- Closes the filling hole on top of a gauge case that is nearly full of glycerin.
- Hole: 11 mm across, in a 0.8 mm stainless wall with an outside radius of 50.5 mm. Inside, 8 mm are free; outside, a head up to 30 mm across has room.
- Pushed in by hand after filling, in any rotation.
- After mounting, the user must be able to vent the case through it with a pin.
- If the gauge's pressure tube bursts, it must leave the hole below 1.5 bar, because the window may break at 2.7.
- Coolant and oil spray; -20 to 60 °C.
- 60,000 a year.

Sealing asks for a tight plug and safety asks for a loose one. Nitrile rubber resists oil and glycerin, and compression moulding forms the whole shape in one step.

The neck is round, so it seals at any rotation. At 11.6 mm it is only 5% larger than the hole, and an 8.5 mm bore leaves a soft wall of 1.55 mm. A barb 12.2 mm across holds it in, with a ramp on both sides so that it can also slip out. I expect release at about 0.7 bar, where the push is 0.07 x 95 mm² = 6.7 N. That needs testing, and the light squeeze is the price.

The head, 15.5 x 1.8 mm, covers the hole's edge by more than 2 mm. A dimple 1.4 mm across marks where to prick, and only 0.9 mm of rubber lies beneath it.

The part in CadQuery (millimetres):

```python
"""Fill plug."""

import cadquery as cq

PLUG_D = 15.5
PLUG_HEAD = 1.8
DIMPLE_D = 1.4
FILL_HOLE, PLUG_L, PLUG_BORE, PLUG_SQUEEZE, BARB = 11, 4, 8.5, 0.3, 0.3

neck = FILL_HOLE / 2 + PLUG_SQUEEZE
plug = cq.Workplane("XY").circle(PLUG_D / 2).extrude(PLUG_HEAD).faces(">Z").edges().fillet(0.7)

# a hollow neck, which seals however it is turned; its barb has a ramp both ways
plug = plug.union(
    cq.Workplane("XZ")
    .polyline([(0, -PLUG_L), (neck - 0.5, -PLUG_L), (neck + BARB, -PLUG_L / 2), (neck, -1), (neck, 0), (0, 0)])
    .close()
    .revolve(360, (0, 0, 0), (0, 1, 0))
)
plug = plug.cut(cq.Workplane("XY", origin=(0, 0, -PLUG_L)).circle(PLUG_BORE / 2).extrude(PLUG_L + 0.4))
plug = plug.faces(">Z").workplane(origin=(0, 0, PLUG_HEAD)).hole(DIMPLE_D, 0.5)

result = plug
```
